Needed: a part that keeps two ball bearings from leaving their seats in a robot's drive block. Positions are from the midpoint between the bearings, on the block's face.

- The bearings are 22 mm across, centred 21 mm either side, with their outer rings flush with the face. Inner rings of 12.5 mm and the shafts turn.
- Each shaft can push its bearing outward with 135 N.
- M3 threads, 6 mm deep, are in the block 36.5 mm either side.
- Rubber buffers of 10 mm diameter stand 48 mm either side, 2 mm lower than the bearings' axes.
- At the end of each stroke a ball nut stops 5 mm from the face. The heads of its screws, 5.5 mm across and 14.5 mm above and below each axis, come within 2 mm of it.
- Clean room, no rust or flaking paint; 30 a year.

There are 5 mm in front of the face, so a flat plate does it: 1.5 mm 304, laser-cut, tumbled and passivated. One plate covers both bearings and needs only two screws.

Its height is 22 mm, the same as the bearings. The nut's screw heads then pass above and below its edges with 0.75 mm to spare, even when the buffers give a little. At 83 mm long it ends 1.5 mm short of the buffers.

The two 18 mm openings leave 2 mm of each outer ring covered and keep well clear of the turning inner rings.

Beside the openings the plate is only two 2 mm strips, which are soft. The rings therefore bear mainly at the ends, next to the screws: 135 N x 4.5 mm over a section 22 x 1.5 mm is about 74 MPa. Since the rings sit flush, the plate retains them but adds little clamping.

CAD program (OpenSCAD, mm):

```openscad
// Bearing retainer. Keeps the outer rings of both bearings in the drive block.
// Its back lies on the block's face, z = 0; the midpoint between the bearings is at y = 29.

$fn = 96;

CLEAR_3 = 3.4;  // clearance hole of an M3 screw
SHEET = 1.5;
FORK_SCREW_Y = 21;
FORK_SCREW_Z = 29;
RETAINER = [83, 22];
RETAINER_SCREWS = [for (i = [-1, 1]) [i * 73 / 2, FORK_SCREW_Z]];
eps = 0.01;

module holes(d, span, at) {
    for (p = at)
        translate([p[0], p[1], span[0] - eps])
            cylinder(d = d, h = span[1] - span[0] + 2 * eps);
}

module pad(size, span, at, r) {
    translate([at[0], at[1], span[0]])
        linear_extrude(span[1] - span[0])
            offset(r = r)
                square([size[0] - 2 * r, size[1] - 2 * r], center = true);
}

difference() {
    pad(RETAINER, [0, SHEET], [0, FORK_SCREW_Z], r = 3);
    holes(18, [0, SHEET], [for (i = [-1, 1]) [i * FORK_SCREW_Y, FORK_SCREW_Z]]);
    holes(CLEAR_3, [0, SHEET], RETAINER_SCREWS);
}
```
